Turning this shaft by 6.2° must lower six guitar strings by a whole tone together. Datum: midway between the bearings, z along the axis toward the crank.

- Strings at z = -25.5, -15.3, -5.1, 5.1 and 15.3, of 1.17, 0.91, 0.66, 0.43 and 0.33 mm, need 0.36, 0.54, 0.68, 0.42 and 0.64 mm of slack.
- The sixth string has a separate cam ring: 10 mm bore, z = 23.4 to 27.6.
- String balls, 3.8 mm across, hook on 1.5 mm spring pins, 8 mm long (12 mm through the ring), standing out 4.5 mm.
- Bearings 8 x 16 x 5 mm, inner faces at z = ±38.6; their rings are clamped endways. The shaft enters through a 16 mm bore.
- A crank with a 6 mm square hole sits at z = 44.6 to 55.7, against a 1 mm shim on the bearing's inner ring. It is held by an M4 end screw on a 9 x 0.8 mm washer, sunk flush in its outer face; an M5 screw closes the other end.
- Seen from the crank, the string pins stand 15° clockwise from the normal to a flat of its square hole, so that the balls lie under their strings.
- Total pull 470 N; torque 2.5 N m.
- 400 a year.

Slack is radius times angle, so a cam's diameter is 2 x slack / 0.108 less the string's thickness. That gives 5.5, 9, 11.9, 7.4 and 11.5 mm, cut as grooves in a 12.7 mm collar that passes the 16 mm bore. Grooves 4.2 mm wide take the 3.8 mm balls.

The 5.5 mm cam is the weak place: 235 N x 15.6 mm / 16.3 mm³ = 225 MPa. Hence 42CrMo4, turned, hardened and ground, with 1 mm radii in this groove. Its pin hole is turned 90° from the others, onto the neutral axis for bending.

Shoulders at ±38.6 locate the bearings. The journal at the M5 end is 4.8 mm long, 0.2 mm short of the bearing, so the screw clamps the inner ring and not the shaft. At the other end a 5.96 mm square drives the crank. A 9.97 mm seat carries the sixth cam. Nickel plating, masked where fits matter, resists sweat.

The model, in CadQuery:

```python
"""Camshaft."""

import math

import cadquery as cq

CAM_PITCH = 10.2
FRAME_IN = 29
FRAME_OUT = 42.5
COLLAR_D = 12.7
CAM_W = 4.2
CAM_DS, CAM_ROOT = [5.5, 9, 11.9, 7.4, 11.5, 19.8], 1
JOURNAL_D = 8
BEARING_W = 5
BEARING_FLANGE = (18, 1.1)
SEAT_D, SHAFT_LEAD, SHIM, SQUARE, END_TAP, END_WASHER = 10, 0.3, 1, 6, 9, (9, 0.8)
PIN_D = 1.5
PIN_OUT = 4.5
PIN_LS = [8] * 5 + [12]
PIN_DIP, PIN_TURNS = 15, [90, 0, 0, 0, 0, 0]  # the balls lie under their strings, and the low E's hole on the shaft's neutral axis
CRANK_IN = 44.6
CRANK_OUT = 55.7
SQUARE_SPAN = CRANK_IN - SHIM / 2, CRANK_OUT - END_WASHER[1] - 0.5


def across(pitch):
    return [(n - 2.5) * pitch for n in range(6)]


def shaft_steps():
    """Diameter, start and end of each length of the camshaft, which lies along its Z."""
    inner, collar, top_cam = FRAME_OUT + BEARING_FLANGE[1] - BEARING_W, FRAME_IN - 0.5, across(CAM_PITCH)[5] - CAM_W / 2
    journal = JOURNAL_D - 0.005  # ground to g5: it slides into the bearings, and the end screws clamp their inner rings
    return [(journal, 0.2 - inner - BEARING_W, -inner), (SEAT_D, -inner, -collar), (COLLAR_D, -collar, top_cam), (SEAT_D - 0.03, top_cam, inner),
            (journal, inner, SQUARE_SPAN[0]), (JOURNAL_D - 0.3, *SQUARE_SPAN)]


def pin_places():
    """The inner end of each string pin."""
    places = []
    for z, d, turn, length in zip(across(CAM_PITCH), CAM_DS, PIN_TURNS, PIN_LS):
        outward = (math.sin(math.radians(turn)), math.cos(math.radians(turn)), 0)
        plane = cq.Plane(origin=(0, 0, z), xDir=(0, 0, 1), normal=outward)
        places.append(cq.Workplane(plane).workplane(offset=d / 2 + PIN_OUT - length))
    return places


def stepped_shaft():
    shaft = cq.Workplane("XY")
    for d, start, end in shaft_steps():
        shaft = shaft.union(cq.Workplane("XY", origin=(0, 0, start)).circle(d / 2).extrude(end - start))
    return shaft.faces("<Z or >Z").edges().chamfer(SHAFT_LEAD)


part = stepped_shaft()

for z, d in zip(across(CAM_PITCH), CAM_DS[:5]):
    groove = cq.Workplane("XY", origin=(0, 0, z - CAM_W / 2)).circle(COLLAR_D).circle(d / 2).extrude(CAM_W)
    if d == min(CAM_DS):
        groove = groove.edges(cq.selectors.RadiusNthSelector(0)).fillet(CAM_ROOT)
    part = part.cut(groove)

part = part.cut(
    cq.Workplane("XY", origin=(0, 0, SQUARE_SPAN[0]))
    .transformed(rotate=(0, 0, PIN_DIP))
    .circle(JOURNAL_D)
    .rect(SQUARE - 0.04, SQUARE - 0.04)
    .extrude(CRANK_OUT)
)

for z, d, core, inward in ((shaft_steps()[0][1], 5, 4.2, 1), (SQUARE_SPAN[1], 4, 3.3, -1)):
    end = cq.Workplane("XY", origin=(0, 0, z))
    part = part.cut(end.circle(d / 2).extrude(inward * END_TAP))
    part = part.cut(end.circle(core / 2).extrude(inward * (END_TAP + 2.5)))

for place in pin_places():
    part = part.cut(place.circle(PIN_D / 2).extrude(COLLAR_D))

result = part
```
